The video aerial of a small quadcopter is a rod 2.9 mm thick that stands beside the frame's tail, a metal strip 4.4 mm wide and 2 mm thick. Its holder fixes to one 2.2 mm hole on the strip's centre line, with an M2 × 6 thread-forming screw from above. From that hole at the strip's underside, the holder's mouth lies 4.5 mm to the side, 2.4 mm back and 9.3 mm up; the rod leans back 25° and goes in 5.5 mm. Its thin lead runs on down and is fed through with its plug on, which is 2.3 × 1.6 mm in section. The board stack ends 4.7 mm ahead of the hole, another fitting starts 2.7 mm behind it and rises 1.4 mm above the strip there, and propeller blades turn 8 mm below the strip. Crashes will bend the rod over. 2,000 a year.

A rod that is struck in every tumble should lean over and come back, so the holder is TPU. The rod's seat is 2.7 mm, 0.2 mm tight, and grips it without glue. Below the seat a 2.3 mm bore stretches enough for the lead's plug to be pushed through.

The body sits under the strip and sends up a post on each side. The gap between them matches the strip's 4.4 mm, so the holder cannot turn on its single screw. It widens slightly upward for an easy fit. Both posts have a bore: the part is symmetrical, and the rod can stand on either side.

The screw's pilot opens into a groove in the foot about 4 mm down, and the screw threads that whole depth, which soft plastic needs. Front and rear faces stop 0.8 and 0.4 mm short of the neighbours. Higher up, the posts lean back over the rear one and clear it by about 0.5 mm.

Injection moulding parts it on the plane of symmetry. Slides form the bores, the gap and the groove; the screw's pilot is drilled afterwards.

The part in CadQuery (millimetres):

```python
"""Antenna socket. The strip's hole, at its underside, is at (0, 25.9, 13); +y points back and +z up."""

import math
import cadquery as cq

PLATE_Z = 13
M2_PILOT = 1.6
DRAFT = 0.75
GRIP = 0.2  # a seat in TPU is this much narrower than what it holds
TAIL_W = 4.4
TAIL_END = 35
SOCKET_SCREW_Y = 25.9
ROD_AT, ROD_LEAN = (4.5, 28.3, 22.3), 25  # mouth of the left socket
ROD_D, ROD_SEAT, SOCKET_W, SOCKET_BEVEL = 2.9, 5.5, 4.5, 0.7
LEAD_BORE, LEAD_DEPTH = 2.3, 16  # the rod's lead is pushed through with its U.FL plug
SOCKET_FRONT, SOCKET_REAR, SOCKET_Z, SOCKET_FOOT = 22, 28.2, 7.6, 3.4
ROD_PLANE = cq.Plane((0, *ROD_AT[1:]), (1, 0, 0),
                     (0, math.sin(math.radians(ROD_LEAN)), math.cos(math.radians(ROD_LEAN))))


def polar(r, angle, about=(0, 0)):
    return about[0] + r * math.cos(math.radians(angle)), about[1] + r * math.sin(math.radians(angle))


def both_sides(corners):
    """Half an outline and its mirror image about the y axis."""
    return [*corners, *((-x, y) for x, y in reversed(corners) if x)]


def socket_gaps():
    """Seen from the front: the gap that takes the tail, and the notch in the foot."""
    gap = (cq.Workplane("XZ")
           .polyline(both_sides([(TAIL_W / 2, PLATE_Z), (TAIL_W / 2 + 0.3, PLATE_Z + 20)])).close()
           .extrude(-TAIL_END))
    notch = (cq.Workplane("XZ")
             .polyline(both_sides([(0, SOCKET_Z + 1.9), (2.4, SOCKET_Z - 2)])).close()
             .extrude(-TAIL_END)
             .edges(">Z").fillet(0.6))
    return gap, notch


outer, slope = ROD_AT[0] + SOCKET_W / 2, math.tan(math.radians(ROD_LEAN))
front, rear = (polar(side * (SOCKET_W / 2 + 0.05), -ROD_LEAN, ROD_AT[1:]) for side in (-1, 1))

# side profile, drafted from the middle towards both sides
profile = [(SOCKET_FRONT, SOCKET_Z), (SOCKET_FRONT, front[1] - (front[0] - SOCKET_FRONT) / slope), front, rear,
           (SOCKET_REAR, rear[1] - (rear[0] - SOCKET_REAR) / slope), (SOCKET_REAR, SOCKET_Z)]
middle = cq.Workplane("YZ").polyline(profile).close()
end = (cq.Workplane("YZ", origin=(outer + 1, 0, 0)).polyline(profile).close()
       .offset2D(-(outer + 1) * math.tan(math.radians(DRAFT)), "intersection"))
socket = cq.Workplane(obj=cq.Solid.makeLoft([middle.val(), end.val()], True)).mirror("YZ", union=True)

# front outline
front_view = (cq.Workplane("XZ")
              .polyline(both_sides([(SOCKET_FOOT, 0), (SOCKET_FOOT, 11.3), (outer, 16), (outer, 30)])).close()
              .extrude(-TAIL_END)
              .edges("|Y").edges(cq.selectors.BoxSelector((-10, 0, 11), (10, TAIL_END, 17)))
              .fillet(1))
for gap in socket_gaps():
    front_view = front_view.cut(gap)
socket = socket.intersect(front_view)

# the posts' outer edges are bevelled
bevels = (cq.Workplane(ROD_PLANE)
          .rarray(2 * outer, SOCKET_W, 2, 2)
          .polygon(4, 2 * SOCKET_BEVEL)
          .extrude(-LEAD_DEPTH / 2 - 1))
socket = socket.cut(bevels)

rods = [(-ROD_AT[0], 0), (ROD_AT[0], 0)]
socket = (socket
          .copyWorkplane(cq.Workplane(ROD_PLANE))
          .pushPoints(rods).cskHole(ROD_D - GRIP, ROD_D + 0.4, 90, ROD_SEAT)
          .pushPoints(rods).hole(LEAD_BORE, LEAD_DEPTH)
          .copyWorkplane(cq.Workplane("XY", origin=(0, SOCKET_SCREW_Y, PLATE_Z)))
          .pushPoints([(0, 0)]).hole(M2_PILOT, PLATE_Z - SOCKET_Z))

result = socket
```
